Needed: the hinge pin for the sprung arm of a robot's drive wheel, 20 a year, which a fitter can take out with simple hand tools to lift the whole arm away. It passes through two fixed lugs, 3.04 mm thick with 10 mm holes and 95.9 mm apart over their outer faces, and through two plain bushes of 10 mm bore, centred 40.6 mm each way from the middle. The arm only swings 4.3° up and down, the pin carries up to 235 N, of which 150 N falls on one side, and dirty disinfectant splashes it.

I want no thread and no head, so that the pin can be drawn out to either side. It is a plain 9.96 mm rod, 104.9 mm long, with a groove near each end for a DIN 6799 clip.

The grooves' inner faces are 96.7 mm apart, which leaves 0.8 mm over the lugs, so the clips go on without force. Each groove is 8 mm across and 1.1 mm wide, with 3 mm of pin beyond it.

The load is small: 150 N acts 5.8 mm from the lug's middle, giving about 9 MPa. The diameter follows from the bushes. At 0.04 mm under their bore the pin slides in by hand, and 0.8 mm chamfers help it find the far lug.

303 stainless resists rust in the bushes and turns well. It is turned from bar, supported on a centre.

CAD program (CadQuery, mm):

```python
"""Pivot pin."""

import cadquery as cq

PLATE_T = 3.04
SEAT_T = 6.35
LEAD_IN = 0.8  # chamfer of shafts and pins
ARM_X, ARM_GAP, ARM_T = 186, 74.5, SEAT_T  # middle of the swing arm, room between its cheeks, their thickness
ARM_IN, ARM_OUT = ARM_X - ARM_GAP / 2 - ARM_T, ARM_X + ARM_GAP / 2 + ARM_T
PIN_D, PIN_PLAY, PIN_END, CLIP_GROOVE, CLIP_W = 10, 0.04, 3, 8, 1.1  # DIN 6799
LUG_GAP = ARM_OUT - ARM_IN + 2.6
PIN_GRIP = LUG_GAP + 2 * PLATE_T + 0.8


def turned(*profile):
    """A solid of revolution about z from (radius, z) corners."""
    return cq.Workplane("XZ").polyline(profile).close().revolve(360, (0, 0), (0, 1))


def make_pivot_pin():
    end, r = PIN_GRIP / 2 + CLIP_W + PIN_END, (PIN_D - PIN_PLAY) / 2
    half = [
        (r, PIN_GRIP / 2),
        (CLIP_GROOVE / 2, PIN_GRIP / 2),
        (CLIP_GROOVE / 2, end - PIN_END),
        (r, end - PIN_END),
        (r, end - LEAD_IN),
        (r - LEAD_IN, end),
        (0, end),
    ]
    return turned(*[(x, -z) for x, z in reversed(half)], *half)


result = make_pivot_pin()
```
